When a 250 A breaker opens, an arc follows its contact arm. A stack of nine plates per pole must draw that arc in, cut it into short pieces and cool it. This is one plate. x is from the arm's centre plane, y from the middle of the stack, toward the gas outlet.
- Plates stand at 3.5 mm pitch, with 2 mm of air between them
- The arm is 6 mm thick, comes in from −y and swings through the stack; its end reaches y 3.9
- Two insulating cheeks hold the stack: inner faces at x ±11.3, outer faces at ±12.8
- Cheek holes are round, 3.1 mm, with at least 3 mm of material between them
- Chamber: 27.9 mm wide, y ±13.7
- Faults up to 35 kA at 400 V
- 2,700,000 a year, so one shape should serve every level

Steel pulls an arc toward itself magnetically, so I blank the plate from DC01 and nickel plate it. The pitch less 2 mm of air gives 1.5 mm of thickness.

A notch lets the arm through. It is about 13 mm wide at the mouth and 9.4 mm at its neck, then closes to a rounded point. The arm's end has 1.7 mm on each side, and the web behind it is about 4.4 mm deep.

Two tabs on each side, 2.6 mm wide, pass through the cheeks and are staked over. The heads spread to 3.8 mm, wider than the 3.1 mm holes. Over them the plate measures 27 mm.

The tabs sit at y −3 and 8.8 on one side, and at 3 and −8.8 on the other. Every second plate is turned over, so the holes stagger and keep 3.7 mm between them. In straight columns only 0.4 mm would remain. One blanking tool makes them all.

The model, in FreeCAD:

```python
"""Splitter plate."""

import math

import FreeCAD as App
import Part
from FreeCAD import Vector

SIDES = (-1, 1)
CHEEK_T = 1.5
SPLITTER_W = 22.6
TAB_W, TAB_YS = 2.6, (-3, 8.8)  # every other plate is turned over, which staggers the holes in the cheeks
SHEET = 1.5


def outline(corners, radius):
    """A polygon; a corner's third number is its own radius."""
    points = [Vector(c[0], c[1], -SHEET / 2) for c in corners]
    arcs = []
    for i, (x, y, r, *_) in enumerate([(*c, radius) for c in corners]):
        p = points[i]
        u = (points[i - 1] - p).normalize()
        v = (points[(i + 1) % len(points)] - p).normalize()
        half_angle = u.getAngle(v) / 2
        setback = r / math.tan(half_angle)
        middle = p + (u + v).normalize() * (r / math.sin(half_angle) - r)
        arcs.append((p + u * setback, middle, p + v * setback))
    edges = []
    for arc, following in zip(arcs, arcs[1:] + arcs[:1]):
        edges.append(Part.Arc(*arc).toShape())
        edges.append(Part.LineSegment(arc[2], following[0]).toShape())
    return Part.Face(Part.Wire(edges))


def symmetric(half):
    return half + [(-x, *rest) for x, *rest in reversed(half) if x]


def block(x, y, length, width):
    return Part.makeBox(length, width, SHEET, Vector(x - length / 2, y - width / 2, -SHEET / 2))


staked = True

edge, outside = SPLITTER_W / 2, SPLITTER_W / 2 + CHEEK_T
head_w, head_h = (TAB_W + 1.2, 0.7) if staked else (TAB_W, 1)

profile = outline(symmetric([(0, 8, 1.5), (4.7, 4.5, 3), (6.5, -13), (edge, -13), (edge, 12)]), 1)
plate = profile.extrude(Vector(0, 0, SHEET))
tabs = [block(s * (edge + outside) / 2, s * y, CHEEK_T, TAB_W) for s in SIDES for y in TAB_YS]
heads = [block(s * (outside + head_h / 2), s * y, head_h, head_w) for s in SIDES for y in TAB_YS]

result = plate.multiFuse(tabs + heads).removeSplitter()
Part.show(result)
```
